On the right side of a robot's wrist one piece must do two jobs: carry the wrist in the forearm's fork, and carry a 6 mm drive shaft that runs through the same axis at up to 6,000 rpm. Distances are from the wrist's mid-plane.

The wrist housing has a seat at 21 mm, in a 44 mm recess, with a 26 mm bore inward and four M2.5 threads on a 33 mm circle. A 26 × 1 O-ring lies in the bore's chamfered mouth and keeps gear grease in. The fork's inner face is at 26 mm and doesn't turn with the wrist. The fork's bearing, 17 × 26 × 5, sits from 27 to 32 mm. The shaft runs in two bearings of 6 × 13 × 5, from 16 to 21 and from 28 to 33 mm.

Loads are 250 N across and 40 N along the axis. 1,200 a year.

The outer shaft bearing lies inside the fork's bearing, so only 2 mm of wall is left between a 17 mm journal and a 13 mm seat, with a press fit on both. That calls for steel: C45, turned and bored from both ends, the second in soft jaws, then blackened.

A 25.96 mm spigot, 5 mm long, centres it in the housing. The 40 mm flange is 4 mm thick and ends at 25 mm, 1 mm short of the fork. The screw heads therefore have to be sunk flush, in counterbores 2.5 mm deep with 1.5 mm of flange under them.

A 19.5 mm shoulder locates the fork's bearing by its inner ring only. Inside, an 11 mm lip separates the two shaft bearings. Both seats have just 0.01 mm of interference, to spare the small bearings' clearance.

The model, in CadQuery:

```python
"""Cartridge. z = 0 is the wrist housing's seat, 21 mm from the wrist's mid-plane; z points outward, to the fork."""

import cadquery as cq

PLAY = 0.04
LIGHT_FIT = 0.01  # interference of the wrist's small bearings; those of the fast cross shaft have C3 clearance, so that they run free when pressed in
CLEAR = {2.5: 2.9, 3: 3.4, 4: 4.5, 5: 5.5, 6: 6.6, 8: 9}
BEARING = {"6806": (30, 42, 7), "6803": (17, 26, 5), "686": (6, 13, 5)}
CARTRIDGE = (40, 21, 33, 26)  # flange, its seat from the middle, bolt circle, spigot

CARTRIDGE_FLANGE = 4
CARTRIDGE_SHOULDER = 19.5
CARTRIDGE_END = 12

(flange, _, bolt_circle, spigot), thick = CARTRIDGE, CARTRIDGE_FLANGE
journal, seat, width = BEARING["6803"][0] + LIGHT_FIT, BEARING["686"][1] - LIGHT_FIT, BEARING["686"][2]

# flange, shoulder, journal and spigot
cartridge = (
    cq.Workplane("XY")
    .circle(flange / 2).extrude(thick)
    .faces(">Z").edges().chamfer(0.3)
    .faces(">Z").workplane().circle(CARTRIDGE_SHOULDER / 2).extrude(6 - thick)
    .faces(">Z").workplane().circle(journal / 2).extrude(CARTRIDGE_END - 6)
    .faces(">Z").edges().chamfer(0.5)
    .faces("<Z").workplane().circle((spigot - PLAY) / 2).extrude(width)
    .faces("<Z").edges().chamfer(0.5)
)

# bearing seats at both ends of the bore
cartridge = (
    cartridge
    .faces(">Z").workplane().cboreHole(seat - 2, seat, width)
    .faces("<Z").workplane().hole(seat, width)
    .faces("<Z or >Z").edges(cq.selectors.RadiusNthSelector(0)).chamfer(0.3)
)

# screw holes in the flange
cartridge = (
    cartridge
    .copyWorkplane(cq.Workplane("XY", origin=(0, 0, thick)))
    .polarArray(bolt_circle / 2, 45, 360, 4)
    .cboreHole(CLEAR[2.5], 5, 2.5, thick)
)

result = cartridge
```
